- A band round a centrifuge bucket. It covers the bucket's two lugs and takes the knocks when the bucket is lowered between the rotor's cheeks.
- Datum: the bucket's swing axis. The aluminium bucket is 96 mm across at its land and lugs. Its 99 mm rim starts 13 mm above the axis; the lugs end 9 mm below it.
- The cheeks stand 100 mm apart.
- Fixed 19.9 mm journals on the axis enter the lugs from below, through 20 mm seats. The band must never bear on them.
- The lugs have 2 mm pin holes 17.5° to each side of the axis, 5 mm below it.
- At 4,500 rpm the band, 100 mm from the shaft, is thrown toward the bucket's base.
- Ethanol, detergent, autoclave. 1,600 a year.

Between a 96 mm bucket and cheeks 100 mm apart there is room for only a thin band. At 99 mm outside it is level with the rim and leaves 0.5 mm at each cheek. Its 26 mm height runs from the rim to 4 mm below the lugs.

The bore is 95.94 mm, a 0.06 mm press fit that would stretch a plain ring to about 45 MPa. Over each slot only 2.8 mm of the height is left, and the stress there is higher. If the whole band's pull passed through that strip, it would be 45 x 26 / 2.8 = about 420 MPa on average, against the alloy's yield of some 500 MPa. That doesn't clear the strip: it lies at the band's edge, so the pull also bends it, and wet 7075-T6 under lasting tension can crack below yield. Before release, pressed-on bands must go through detergent and autoclave cycles and their strips be checked for cracks. If any crack, the bore must be opened to a sliding fit and the dowels left to hold the band. At speed its 30 g pull with 0.03 x 0.1 x 471² = about 670 N. Four 2 mm dowels carry that at some 53 MPa in shear, even if the press fit gives no help.

Two slots, open downward and flared, pass the journals. They are 0.2 mm larger all round than the bucket's seats, so the journals bear in the lugs alone.

7075-T6 matches the bucket's expansion in the autoclave. The ring is turned from tube, its slots are milled, and it is hard anodised all over. The bore needs the coating too: the bucket touches it only at the lugs and at a 3 mm land under the rim, and detergent and steam reach the rest. A 25 µm coat narrows the bore by about 0.025 mm, so it is turned that much larger first. The band's dowel holes narrow as much and are made larger too.

The model, in build123d:

```python
"""Carrier ring. Built round the pivot axis, y."""

from build123d import *

LAND_D = 96
SEAT_W = 20
SEAT_FLARE = 2.5
SEAT_FLARE_H = 6
RING_D, RING_H, RING_EDGE = 99, 26, 0.4
RING_BORE, RING_PLAY = LAND_D - 0.06, 0.2  # the play is round the journals, which bear in the lugs
DOWEL_D = 2
DOWEL_HOLE_L = 5.6
DOWEL_ANGLE, DOWEL_DROP = 17.5, 5  # from the pivot axis, and below it
DOWELS = [Rot(Z=side + turn * DOWEL_ANGLE) * Pos(RING_D / 2, 0, -DOWEL_DROP) * Rot(Y=-90) for side in (90, 270) for turn in (1, -1)]  # z points inward
UP = (Align.CENTER, Align.CENTER, Align.MIN)


def seat_outline(grow=0):
    """Round the pivot, open and flared downward."""
    r, mouth = SEAT_W / 2 + grow, -RING_H / 2
    with BuildSketch() as seat:
        with BuildLine():
            half = Polyline((r, 0), (r, mouth + SEAT_FLARE_H), (r + 2 * SEAT_FLARE, mouth - SEAT_FLARE_H), (0, mouth - SEAT_FLARE_H))
            mirror(half, Plane.YZ)
            CenterArc((0, 0), r, 0, 180)
        make_face()
    return seat.sketch


with BuildPart() as ring:
    Cylinder(RING_D / 2, RING_H)
    Hole(RING_BORE / 2)
    chamfer(ring.edges().filter_by(GeomType.CIRCLE), RING_EDGE)
    extrude(Plane.XZ * seat_outline(RING_PLAY), amount=RING_D, both=True, mode=Mode.SUBTRACT)
    with Locations(*DOWELS):
        Cylinder(DOWEL_D / 2, DOWEL_HOLE_L, align=UP, mode=Mode.SUBTRACT)

result = ring.part
```
